This arm joins a castor to the lower-lying side rail of a standing frame. Datum: the castor's stem axis, at the face on which the castor's head seats. The castor has an M12 stem 12 mm long and a head 44 mm across. Its wheel trails by 30 mm and can carry 1,000 N. From 15 mm below the seat downward, wheel and brake pedal sweep a circle of 75 mm radius that must stay clear. The rail is a tube 50 mm wide and 30 mm high, with its top 20 mm below the seat. Its end is cut at 45°, longer at the top, and crosses the rail's mid-height 125 mm from the stem axis. The arm is fixed to that end. Indoor floors with door sills. Four arms per frame, 1,200 a year.

One flat bar with one 45° bend covers the whole path: level over the castor, then down along the rail's cut end. The bar is 50 x 12 mm, as wide as the rail, in S355.

The castor screws straight into the arm, and 12 mm of thickness gives its stem a full diameter of thread without a nut. With the wheel trailing outward, the load acts 140 mm from the rail's upper edge: 1,000 N × 140 mm / 1,200 mm³ = 117 MPa, a third of the yield.

The bend has an inside radius of 24 mm, twice the thickness, so that the bar does not crack. It starts about 63 mm from the stem, and the ramp passes outside the castor's sweep. The ramp's upper face lies on the rail's end and closes the tube, with some 2 mm left at the lower edge for the weld. The bar runs 25 mm past the stem, so the castor's head is fully covered.

The part in OpenSCAD (millimetres):

```openscad
// Castor arm.

$fn = 96;
eps = 0.01;

BASE_TOP = 80;
BASE_L = 1180;
RAIL_W = 50;
RAIL_H = 30;
RAIL_L = 880;
RAIL_Z = BASE_TOP - RAIL_H / 2;
ARM_T = 12;
ARM_R = 30;
ARM_RAMP = 82;
ARM_ANGLE = 45;
ARM_NOSE = 25;
CASTOR_SPAN = BASE_L / 2 - ARM_NOSE;
CASTOR_H = 100;
ARM_KNEE = CASTOR_SPAN - RAIL_L / 2 + RAIL_Z - CASTOR_H - ARM_T / 2 * (1 + sqrt(2));

// A point at an angle from upright, leaning toward the first axis.
function polar(radius, angle) = radius * [sin(angle), cos(angle)];

// Holes that go in against the z of each place.
module drill(d, depth, places) {
    for (p = places)
        translate([p.x, p.y, p.z - depth - eps])
            cylinder(d = d, h = depth + 2 * eps);
}

// The section of a sheet t thick that runs level from nose to knee, then
// down a ramp, with a bend of middle radius r.
module bent_section(nose, knee, ramp, angle, t, r) {
    centre = knee - [r * tan(angle / 2), r];
    tip = knee + polar(ramp, 90 + angle);
    across = polar(t / 2, angle);
    steps = ceil($fn * angle / 360);

    polygon(concat(
        [[nose, knee.y - t / 2], [nose, knee.y + t / 2]],
        [for (i = [0 : steps]) centre + polar(r + t / 2, angle * i / steps)],
        [tip + across, tip - across],
        [for (i = [steps : -1 : 0]) centre + polar(r - t / 2, angle * i / steps)]
    ));
}

difference() {
    rotate([90, 0, 90])
        linear_extrude(height = RAIL_W, center = true)
            bent_section(-ARM_NOSE, [ARM_KNEE, ARM_T / 2], ARM_RAMP, ARM_ANGLE, ARM_T, ARM_R);
    drill(12, ARM_T, [[0, 0, ARM_T]]); // M12 for the castor's stem
}
```
